- Seals a suction pad against sawn or rough stone, wet or dry, so that up to 80 kPa of vacuum can build up.
- Sits in a groove in the pad's underside: 14 wide, 422 x 202 outside, outer corners of 46.
- Measured from the groove's floor, the inner wall is 7 high and the outer wall 4.
- The slab stops against rubber strips 9 below the same floor. The seal must touch the stone before that.
- Pressed at every lift; worn seals are changed in the yard by hand.
- 300 a year, plus spares.

The seal has to follow rough stone under little force, which calls for soft foam. It must be closed-cell, or air would pass through it; EPDM stands water and weather.

At 12 mm thick it stands 3 mm below the strips' level, so it meets the stone first. It is then squeezed from 12 to 9, a quarter of its height, and the strips take the rest of the load. The vacuum pulls it inward, where the 7 mm wall backs most of the squeezed height.

The ring is cut in one piece with a rule die from 12 mm sheet, so there is no joint to leak. It fills the groove's 14 mm width. Adhesive tape on the flat back keeps it in, and it can be pulled out by hand.

The model, in FreeCAD:

```python
"""Centre pad seal."""

import FreeCAD as App
import Part
from FreeCAD import Vector

CENTRE_W = 430
CENTRE_L = 210
CENTRE_R = 50
SEAL_W = 14
SEAL_INSET = 4
CENTRE_SEAL_T = 12


def rounded(width, height, radius, thickness):
    """A rounded rectangular block, centred on the Z axis."""
    block = Part.makeBox(width, height, thickness, Vector(-width / 2, -height / 2, 0))
    corners = [e for e in block.Edges
               if abs(e.BoundBox.ZLength - thickness) < 0.001]
    return block.makeFillet(radius, corners)


def make_centre_pad_seal():
    width = CENTRE_W - 2 * SEAL_INSET
    length = CENTRE_L - 2 * SEAL_INSET
    radius = CENTRE_R - SEAL_INSET
    outer = rounded(width, length, radius, CENTRE_SEAL_T)
    inner = rounded(width - 2 * SEAL_W, length - 2 * SEAL_W, radius - SEAL_W, CENTRE_SEAL_T)
    return outer.cut(inner)


result = make_centre_pad_seal()
Part.show(result)
```
